- Joins the push handle of a server lifter to a pad on its mast.
- Datum: centre of the handle's horizontal cross bar; distances forward and up, in mm.
- Cross bar: steel tube, 22 mm outside, with 40 mm left bare between the two grips.
- Pad: upright steel plate, 62 wide and 92 high, its rear face 162 forward and its centre 87 up.
- A bracket, 25 wide, for the hand control is welded to the stalk's upper side.
- Load: 400 N from one hand, forward or down, at the handle's corner: 203 to the side, 73 forward and 116 up.
- Indoors, painted with the handle.
- 800 a year.

A hand at the corner bends and twists the stalk together, so it is a closed section: S235 square tube, 30 × 30 × 2.5 mm. It fits the 40 mm of bare bar with 5 mm a side for the weld.

Pushed forward, 400 N gives 81 N m sideways and about 45 N m upright, just ahead of the bar. On 2,100 mm³, which allows for the tube's rounded corners, the two add up to at most 60 MPa at a corner.

The stalk rises at 27 degrees and is 182 mm long on its centre line. The front end is cut at the same 27 degrees, so it stands flat on the pad, near its middle. The rear end is coped with a 22 mm round, so that the tube's upper and lower walls reach over and under the bar and the weld follows its curve. It takes one saw cut at each end and one milling pass.

The model, in FreeCAD:

```python
"""Stalk, about the centre of the handle's cross bar; x runs up along the stalk, 27 degrees above forward, and y points square to it, to its upper side."""

from math import cos, radians, tan
import FreeCAD as App
import Part
from FreeCAD import Vector

LUG = 6
WALL = 2.5
TUBE = 22
BAR_X = -168
STALK = 30
STALK_RISE = 27


def rounded_bar(w, h, length, radius):
    """Bar along x from -length / 2 to length / 2, w along y, its long edges rounded."""
    bar = Part.makeBox(length, w, h, Vector(-length / 2, -w / 2, -h / 2))
    long_edges = [e for e in bar.Edges if abs(e.Vertexes[0].X - e.Vertexes[1].X) > length / 2]
    return bar.makeFillet(radius, long_edges)


def box_tube(w, h, length, start=0, end=0):
    """Rectangular tube along x, w along y; its ends are mitred by these angles."""
    bore = rounded_bar(w - 2 * WALL, h - 2 * WALL, length + 2 * w, WALL)
    tube = rounded_bar(w, h, length + 2 * w, 2 * WALL).cut(bore)
    tube.translate(Vector(length / 2, 0, 0))
    dx_start = w * tan(radians(start))
    dx_end = w * tan(radians(end))
    outline = Part.makePolygon([
        Vector(-dx_start, -w, -h),
        Vector(length - dx_end, -w, -h),
        Vector(length + dx_end, w, -h),
        Vector(dx_start, w, -h),
        Vector(-dx_start, -w, -h),
    ])
    mitre = Part.Face(outline).extrude(Vector(0, 0, 2 * h))
    return tube.common(mitre)


STALK_L = (-LUG - BAR_X) / cos(radians(STALK_RISE))

tube = box_tube(STALK, STALK, STALK_L, 0, STALK_RISE)
stalk = tube.cut(
    Part.makeCylinder(TUBE / 2, 2 * STALK, Vector(0, 0, -STALK))  # coped to the handle
)

result = stalk
Part.show(result)
```
